The housing that carries a robot's lower arm, its drive and one end of its balancing spring. Datum: the shoulder axis, along y; x forward, z up.

- It stands on a level deck at z = -332, which can be screwed from below. The deck ends 525 mm from (x -286, y 72) and has a well of 330 mm radius round the vertical axis at x = -440.
- In that well stands a motor of 250 mm radius, its body's top at z = -141, with a cap 228 mm across on it up to z = -41. It must lift and tip out.
- Shoulder motor: flange at y = 80, 500 mm across, pilot 140, four M12 on a 476 circle; its body points to -y.
- Reducer: flange at y = 388, 395 across, spigot 325 x 30, eighteen M16 on a 362 circle. Its gears, 308 across, reach back to y = 327, and a 55 mm shaft from the motor drives them. Grease must stay on its side.
- The arm turns from y = 480 on, and the stop block on it, with its screws, from y = 413 on outside 330 mm radius; 17,500 N m peak. With the arm upright, its 8 mm gauge hole stands at 312 mm radius, 170° from x toward z.
- Spring pin: foot at y = 448, z = -265, flange 114; 43 kN at y = 577, on a line up to 226 mm from the shoulder axis.
- Arm stops: 49 kN at 356 mm radius, met at 48° and 227° from x toward z.
- 600 a year.

Motor and reducer face each other on one axis, so the housing is a barrel, 590 mm across, on a pedestal. A recess takes the motor's flange. A closed cup behind the reducer, with a seat for a shaft seal, keeps the grease from the motor. The barrel ends at y = 474, 6 mm short of the arm.

I sand cast it in A356 with cores, mostly with 10 mm walls. Ribs join the motor's wall to the reducer's ring. Two bars behind the motor's wall each take two of its screws.

The foot is 16 mm thick and takes twelve M16 screws from below, with two 16 mm pin holes for position. Drive and spring tip it with up to 17.5 + 43 × 0.226 = 27 kN m, or 90 kN over a spread of 0.3 m, less than the preload of one screw of class 12.9, about 130 kN.

The spring tips its pin with 43 × 0.129 = 5.5 kN m. Eight M12 on a 94 mm circle see 30 kN at most, and two 16 mm ribs back their boss.

A scallop of 262 mm radius, sloping at 30° on top, lets the other motor out. The stop blocks are cast on.

The model, in FreeCAD:

```python
"""Shoulder housing. Its origin is on the shoulder axis; the sizes of deck, foot and scallop count from the well's axis, 440 behind it, and from the floor, 925 below it."""

import math
import FreeCAD as App
import Part
from FreeCAD import Vector

SHOULDER_OUT, SHOULDER_UP = 440, 925
SHOULDER_RANGE = (-65, 80)
WALL = 10
LEAD_IN, SPOT = 0.8, 3  # chamfer on seats; depth of a spot face
PITCH = {3: 0.5, 4: 0.7, 5: 0.8, 6: 1, 8: 1.25, 10: 1.5, 12: 1.75, 16: 2}
GREASE_D = 9.728
GREASE_PITCH = 0.907
ZERO_HOLE = 8  # a gauge pin passes one reamed hole on each side of a joint when the axis is at zero
INPUT_SEAL_BORE, INPUT_SEAL_OD, INPUT_SEAL_WIDTH = 55, 80, 10
MAIN_PILOT, MAIN_BOLT, MAIN_BOLT_CIRCLE, MAIN_BOLT_START = 140, 12, 476, 15
MAIN_FLANGE = 500
RV700_OD, RV700_FLANGE, RV700_SPIGOT, RV700_SPIGOT_LONG = 395, 45, 325, 30
RV700_FACE = 100  # from the case's flange to the output face
RV700_CASE_BOLTS = (16, 362, 18)  # thread, circle, count
CARRIER_SEAT = 8
DECK = 590
PAD_HIGH = 3
GREASE_DUCT = 22
BARREL_R, BARREL_END, RING_R, RING_END = 295, 435, 327, 474
RECESS_D, SHOULDER_MOTOR_Y = 514, 80
MOTOR_BARS, MOTOR_BAR_HIGH = (MAIN_BOLT_START + 135, MAIN_BOLT_START + 315), 27  # behind the motor's wall
SCALLOP_R, SCALLOP_TOP, SCALLOP_SLOPE, SHOULDER_PORT_Y = 262, 816, 30, 338  # room to lift the well's motor and tip it out; the grease outlet
FOOT = [(345, 14), (660, 14), (656, 195), (598, 336), (530, 428), (165, 428), (150, 312), (290, 190)]  # on the deck
FOOT_THICK = 16
FOOT_DRAFT = 3
FOOT_BOLTS = [(385, 52), (490, 52), (594, 52), (570, 185), (520, 292), (300, 262), (190, 336), (190, 388), (270, 388), (350, 388), (352, 190), (500, 335)]
FOOT_DOWELS, FOOT_WINDOW, FOOT_WINDOW_D, CUP_FLOOR = [(437, 52), (245, 335)], (455, 205), 150, 314
BLOCK_ANGLE, BLOCK, EYE_ANGLE, EYE = 48, (362, 64, 350), 139, (356, 42, 36, 266, 356)  # reach, width, from y; reach, radius, hole, from y, to y
SHOULDER_ZERO = (312, 170)  # radius and angle
STOP_MARGIN = 1
STOP_WEDGE = 16
STOP_DEEP = 52
SHOULDER_STOP_R = 356
STOP_FROM = 428
ARM_NEAR = 480
BALANCER_LOW = 265
PIN_FLANGE = 114
PIN_CIRCLE = 94
PIN_FOOT = 448
POST_RIB = 16
POST_BOSS = 43
PAD = DECK + PAD_HIGH
CARRIER_Y = ARM_NEAR + CARRIER_SEAT
SHOULDER_FACE = CARRIER_Y - RV700_FACE
SHOULDER_STOP_ANGLE = BLOCK_ANGLE + STOP_WEDGE + STOP_MARGIN + SHOULDER_RANGE[1]
REAR_BLOCK_ANGLE = SHOULDER_STOP_ANGLE + STOP_WEDGE + STOP_MARGIN - SHOULDER_RANGE[0]


def plane(origin, x_dir, z_dir):
    """A placement from its origin, its x direction and its normal."""
    x, z = Vector(*x_dir), Vector(*z_dir)
    return App.Placement(Vector(*origin), App.Rotation(x, z.cross(x), z, "ZXY"))


def up(z, x=0, y=0):
    return plane((x, y, z), (1, 0, 0), (0, 0, 1))


def near(y, x=0, z=0):
    return plane((x, y, z), (1, 0, 0), (0, -1, 0))


def far(y, x=0, z=0):
    return plane((x, y, z), (1, 0, 0), (0, 1, 0))


def rear(x, y=0, z=0):
    return plane((x, y, z), (0, 1, 0), (-1, 0, 0))


def shifted(at, x, y, z=0):
    """The plane, moved along its own axes."""
    return at * App.Placement(Vector(x, y, z), App.Rotation())


def offset(at, distance):
    return shifted(at, 0, 0, distance)


def spun(at, angle):
    """The plane, turned about its own normal."""
    return at * App.Placement(Vector(0, 0, 0), App.Rotation(Vector(0, 0, 1), angle))


def polar(radius, angle):
    return radius * math.cos(math.radians(angle)), radius * math.sin(math.radians(angle))


def circle_of(at, diameter, count, start=0):
    return [shifted(at, *polar(diameter / 2, start + 360 * k / count)) for k in range(count)]


def spots(at, points):
    return [shifted(at, *point) for point in points]


def flipped(places):
    return [at * App.Placement(Vector(0, 0, 0), App.Rotation(Vector(1, 0, 0), 180)) for at in places]


def area_of(points):
    """Positive if the corners run counter-clockwise."""
    return sum(a[0] * b[1] - a[1] * b[0] for a, b in zip(points, points[1:] + points[:1])) / 2


def inset(points, by):
    """A polygon with its sides moved inward."""
    sides = [(Vector(*a), (Vector(*b) - Vector(*a)).normalize()) for a, b in zip(points, points[1:] + points[:1])]
    inward = math.copysign(1, area_of(points))
    lines = [(a + Vector(-u.y, u.x, 0) * (inward * by), u) for a, u in sides]
    corners = [p + u * ((q - p).cross(v).z / u.cross(v).z) for (p, u), (q, v) in zip(lines[-1:] + lines[:-1], lines)]
    return [(corner.x, corner.y) for corner in corners]


def broken(points):
    """Each corner of a polygon as the points that stand for it: one; two for a chamfer, "C1"; three for a radius, "R8"."""
    out = []
    for before, here, after in zip(points[-1:] + points[:-1], points, points[1:] + points[:1]):
        corner = Vector(*here[:2])
        if len(here) == 2:
            out.append([corner])
            continue
        a, b, size = (Vector(*before[:2]) - corner).normalize(), (Vector(*after[:2]) - corner).normalize(), float(here[2][1:])
        half = a.getAngle(b) / 2
        if here[2][0] == "C":
            out.append([corner + a * size, corner + b * size])
        else:
            out.append([corner + a * (size / math.tan(half)), corner + (a + b).normalize() * (size / math.sin(half) - size), corner + b * (size / math.tan(half))])
    return out


def line(a, b):
    return Part.LineSegment(a, b).toShape()


def arc(a, b, c):
    return Part.Arc(a, b, c).toShape()


def outline(points, radius=0):
    """A face from its corners; with a radius, all of them are rounded."""
    points = points if area_of(points) > 0 else points[::-1]
    corners, edges = broken([(*p[:2], f"R{radius}") if radius and len(p) == 2 else p for p in points]), []
    for here, after in zip(corners, corners[1:] + corners[:1]):
        if len(here) > 1:
            edges.append(line(*here) if len(here) == 2 else arc(*here))
        if (after[0] - here[-1]).Length > 1e-6:
            edges.append(line(here[-1], after[0]))
    return Part.Face(Part.Wire(edges))


def rectangle(x0, x1, y0, y1, radius=0):
    return outline([(x0, y0), (x1, y0), (x1, y1), (x0, y1)], radius)


def belt(a, a_radius, b, b_radius):
    """Two circles and their outer tangents: a slot or a pear."""
    a, b = Vector(*a), Vector(*b)
    along, sine = (b - a).normalize(), (a_radius - b_radius) / (b - a).Length
    left, right = [along * sine + Vector(-along.y, along.x, 0) * (side * math.sqrt(1 - sine**2)) for side in (1, -1)]
    return Part.Face(Part.Wire([line(a + right * a_radius, b + right * b_radius), arc(b + right * b_radius, b + along * b_radius, b + left * b_radius),
                                line(b + left * b_radius, a + left * a_radius), arc(a + left * a_radius, a - along * a_radius, a + right * a_radius)]))


def placed(shape, at):
    return shape.transformed(at.toMatrix())


def prism(face, start, end, at):
    """Extrudes an outline along the plane's normal."""
    return placed(face.extrude(Vector(0, 0, abs(end - start))), offset(at, min(start, end)))


def drafted(points, radius, start, end, at, draft):
    """A prism with rounded corners that narrows toward the end; the corners run counter-clockwise."""
    by = (end - start) * math.tan(math.radians(draft))
    top = []
    for before, here, after, moved in zip(points[-1:] + points[:-1], points, points[1:] + points[:1], inset(points, by)):
        # an outer corner gets a smaller radius, an inner corner a larger one
        top.append((*moved, f"R{radius - math.copysign(by, area_of([before, here, after]))}"))
    low = outline(points, radius).OuterWire
    high = outline(top).OuterWire.translated(Vector(0, 0, end - start))
    return placed(Part.makeLoft([low, high], True, True), offset(at, start))


def upright(face):
    """Stands an outline up, so that its y runs along z."""
    return face.rotated(Vector(0, 0, 0), Vector(1, 0, 0), 90)


def turn(profile, at):
    """Revolves a profile of (diameter, z) about the plane's normal."""
    face = upright(outline([(p[0] / 2, *p[1:]) for p in profile]))
    return placed(face.revolve(Vector(0, 0, 0), Vector(0, 0, 1), 360), at)


def rod(diameter, start, end, at):
    return placed(Part.makeCylinder(diameter / 2, abs(end - start)), offset(at, min(start, end)))


def ribs(face, angles, at, thick=WALL):
    """Plates that radiate from the plane's normal, from an outline of (radius, z). Cut from a core, they stand in the casting."""
    plate = upright(face).translated(Vector(0, -thick / 2, 0)).extrude(Vector(0, thick, 0))
    return [placed(plate, spun(at, angle)) for angle in angles]


def studs(places, diameter, start, end):
    """Round bosses at the places."""
    return [rod(diameter, start, end, at) for at in places]


def holes(places, d, depth, drill, drill_depth):
    """Drilled from the planes' side, and opened to the diameter as far as the depth."""
    above, point = 4, drill / 2 * math.tan(math.radians(20))
    profile = [(0, above), (d, above), (d, -depth), (drill, -depth), (drill, -drill_depth), (0, -drill_depth - point)]
    return [turn(profile, at) for at in places]


def threaded(places, d, depth, pitch):
    return holes(places, d, depth, math.floor((d - pitch) * 10 + 0.51) / 10, depth + 2.5 * pitch)


def tapped(places, thread, depth):
    return threaded(places, thread, depth, PITCH[thread])


def reamed(places, diameter, depth):
    return holes(places, diameter, depth, diameter - (0.3 if diameter < 13 else 0.5), depth + 1.5)


def grease_ports(places, wall):
    return threaded(places, GREASE_D, wall + 2, GREASE_PITCH)


def zero_hole(at, depth):
    return reamed([at], ZERO_HOLE, depth)


def fit_of(steps):
    """The step of a seat that takes a part, below any spot face: its diameter, and the depths at which it starts and ends."""
    starts = [0] + [depth for _, depth in steps]
    return next((diameter, start, end) for (diameter, end), start in zip(steps, starts) if end - start > 4)


def seat(at, steps):
    """A stepped bore of (diameter, depth), with a lead-in at the step that fits."""
    points, level = [], 0
    for diameter, depth in steps:
        lead_in = LEAD_IN * (diameter == fit_of(steps)[0])
        points += [(diameter + 2 * lead_in, -level)] + [(diameter, -level - lead_in)] * (lead_in > 0) + [(diameter, -depth)]
        level = depth
    return turn([(0, 0.5), (points[0][0], 0.5), *points[fit_of(steps)[1] > 0:], (0, -level)], at)


def case_holes(at):
    """The tapped holes that the case is bolted to."""
    thread, circle, count = RV700_CASE_BOLTS
    case_screw = 5 * round((RV700_FLANGE + 1.6 * thread) / 5)
    return tapped(circle_of(at, circle, count, 180 / count), thread, case_screw - RV700_FLANGE + 2 * PITCH[thread])


def flange_bolts(at):
    return circle_of(at, MAIN_BOLT_CIRCLE, 4, MAIN_BOLT_START)


def pin_bolts(at):
    return circle_of(at, PIN_CIRCLE, 8, 22.5)


SHOULDER_MOTOR = plane((0, SHOULDER_MOTOR_Y, 0), (-1, 0, 0), (0, -1, 0))
SHOULDER_REDUCER, ON_DECK = far(SHOULDER_FACE), up(-SHOULDER_UP, -SHOULDER_OUT)
POST, SHOULDER_PORT = far(0, 0, -BALANCER_LOW), rear(-BARREL_R, SHOULDER_PORT_Y)


def motor_clearance(wall):
    """The scallop; its seam is on the side away from the housing."""
    radius, rise = SCALLOP_R + wall, math.tan(math.radians(SCALLOP_SLOPE))
    return turn([(0, PAD), (2 * radius, PAD), (2 * radius, SCALLOP_TOP + wall * rise), (0, SCALLOP_TOP + (wall + radius) * rise)], spun(ON_DECK, -90))


def shoulder_skin():
    reach, width, start = BLOCK
    eye_reach, eye_radius, _, eye_from, eye_to = EYE
    skin = turn([(0, 0), (2 * BARREL_R, 0, "R6"), (2 * BARREL_R, BARREL_END, "R4"), (2 * RING_R, BARREL_END, "R4"), (2 * RING_R, RING_END, "R4"), (0, RING_END)], far(0))
    skin = skin.cut(motor_clearance(0))
    skin = skin.fuse(drafted(FOOT, 30, PAD, SHOULDER_UP, ON_DECK, FOOT_DRAFT))
    skin = skin.fuse(prism(rectangle(BARREL_R - 20, reach, -width / 2, width / 2, 4), -start, 6 - RING_END, spun(near(0), BLOCK_ANGLE)))
    skin = skin.fuse(prism(belt((BARREL_R - 30, 0), eye_radius + 25, (eye_reach, 0), eye_radius), -eye_from, -eye_to, spun(near(0), EYE_ANGLE)))
    for angle in (BLOCK_ANGLE, REAR_BLOCK_ANGLE):  # what the lower arm's stop block meets
        skin = skin.fuse(prism(rectangle(BARREL_R - 5, SHOULDER_STOP_R + STOP_DEEP / 2, -width / 2, width / 2, 4), -STOP_FROM, -RING_END, spun(near(0), angle)))
    skin = skin.fuse(rod(PIN_FLANGE + 9, PIN_FOOT - POST_BOSS, RING_END, POST))
    return skin.cut(turn([(0, -1), (RECESS_D, -1), (RECESS_D, SHOULDER_MOTOR_Y - SPOT), (0, SHOULDER_MOTOR_Y - SPOT)], far(0)))


def shoulder_core():
    """The room between the motor's wall and the reducer's cup, which runs down into the pedestal."""
    motor_wall, bolt_ring = SHOULDER_MOTOR_Y + 16, SHOULDER_FACE - 48
    (reach, width, start), (eye_reach, eye_radius, eye_hole, eye_from, eye_to) = BLOCK, EYE
    core = turn([(0, WALL), (2 * (BARREL_R - WALL), WALL, "C3"), (2 * (BARREL_R - WALL), RING_END - WALL, "C3"), (0, RING_END - WALL)], far(0))
    core = core.fuse(drafted(inset(FOOT, 13), 22, PAD + FOOT_THICK, SHOULDER_UP, ON_DECK, FOOT_DRAFT))
    core = core.cut(turn([(0, 0), (RECESS_D + 2 * WALL, 0), (RECESS_D + 2 * WALL, motor_wall, "C6"), (0, motor_wall)], far(0)))
    core = core.cut(turn([(0, CUP_FLOOR - 16), (340, CUP_FLOOR - 16, "C7"), (340, bolt_ring, "C6"), (426, bolt_ring, "C11"), (426, RING_END), (0, RING_END)], far(0)))
    core = core.cut(motor_clearance(WALL))
    core = core.cut(ribs(outline([(BARREL_R - 45, motor_wall - 5), (BARREL_R, motor_wall - 5), (BARREL_R, RING_END), (165, RING_END), (165, CUP_FLOOR - 10)]), (180, 240, 300, 0), far(0)))
    core = core.cut(rod(PIN_FLANGE + 20, PIN_FOOT - POST_BOSS, RING_END, POST))
    core = core.cut(ribs(rectangle(165, SHOULDER_UP - PAD, CUP_FLOOR - 16, RING_END), (78, 102), far(0), POST_RIB))
    core = core.cut(rod(GREASE_DUCT + 16, 150 - BARREL_R, 0, SHOULDER_PORT))
    core = core.fuse(rod(GREASE_DUCT, 140 - BARREL_R, -WALL - 2, SHOULDER_PORT))
    core = core.cut(studs(spots(ON_DECK, FOOT_BOLTS + FOOT_DOWELS), 40, PAD, PAD + 34))
    for angle in MOTOR_BARS:  # each takes two of the motor's screws, and is fed from its middle
        core = core.cut(prism(belt(polar(MAIN_BOLT_CIRCLE / 2, angle - 45), 17, polar(MAIN_BOLT_CIRCLE / 2, angle + 45), 17), -MOTOR_BAR_HIGH, 0, SHOULDER_MOTOR))
    core = core.fuse(rod(FOOT_WINDOW_D, PAD, PAD + FOOT_THICK + 1, shifted(ON_DECK, *FOOT_WINDOW)))
    core = core.fuse(turn([(0, CUP_FLOOR), (RV700_SPIGOT - 8, CUP_FLOOR, "C6"), (RV700_SPIGOT - 8, SHOULDER_FACE + SPOT), (RV700_OD + 11, SHOULDER_FACE + SPOT), (RV700_OD + 11, RING_END), (0, RING_END)], far(0)))
    core = core.fuse(prism(rectangle(BARREL_R - 20, reach - WALL, WALL - width / 2, width / 2 - WALL, 6), -start - WALL, -STOP_FROM, spun(near(0), BLOCK_ANGLE)))
    core = core.fuse(prism(rectangle(BARREL_R - 30, eye_reach - eye_hole / 2 - 12, 2 - eye_radius, eye_radius - 2, 12), -eye_from - 12, 12 - eye_to, spun(near(0), EYE_ANGLE)))
    return core.fuse(rod(eye_hole, -eye_from, -eye_to, near(0, *polar(eye_reach, EYE_ANGLE))))


def shoulder_cuts():
    sole = lambda points: flipped(spots(offset(ON_DECK, PAD), points))
    return [tapped(sole(FOOT_BOLTS), 16, 38), reamed(sole(FOOT_DOWELS), 16, 22),
            seat(offset(SHOULDER_MOTOR, SPOT), [(MAIN_FLANGE + 6, SPOT), (MAIN_PILOT, 25)]), tapped(flange_bolts(SHOULDER_MOTOR), MAIN_BOLT, 31),
            seat(offset(SHOULDER_REDUCER, SPOT), [(RV700_OD + 6, SPOT), (RV700_SPIGOT, SPOT + RV700_SPIGOT_LONG + 2)]), case_holes(SHOULDER_REDUCER),
            seat(far(CUP_FLOOR), [(INPUT_SEAL_OD, INPUT_SEAL_WIDTH), (INPUT_SEAL_BORE + 8, 22)]),
            seat(offset(POST, RING_END), [(PIN_FLANGE, RING_END - PIN_FOOT)]), tapped(pin_bolts(offset(POST, PIN_FOOT)), 12, 31),
            zero_hole(far(RING_END, *polar(*SHOULDER_ZERO)), RING_END - BARREL_END + 1), grease_ports([SHOULDER_PORT], WALL + 2)]


def make_shoulder_housing():
    """A casting is its skin less its core, machined."""
    part = shoulder_skin().cut(shoulder_core())
    for cut in shoulder_cuts():
        part = part.cut(cut)
    return part.removeSplitter()


result = make_shoulder_housing()
Part.show(result)
```
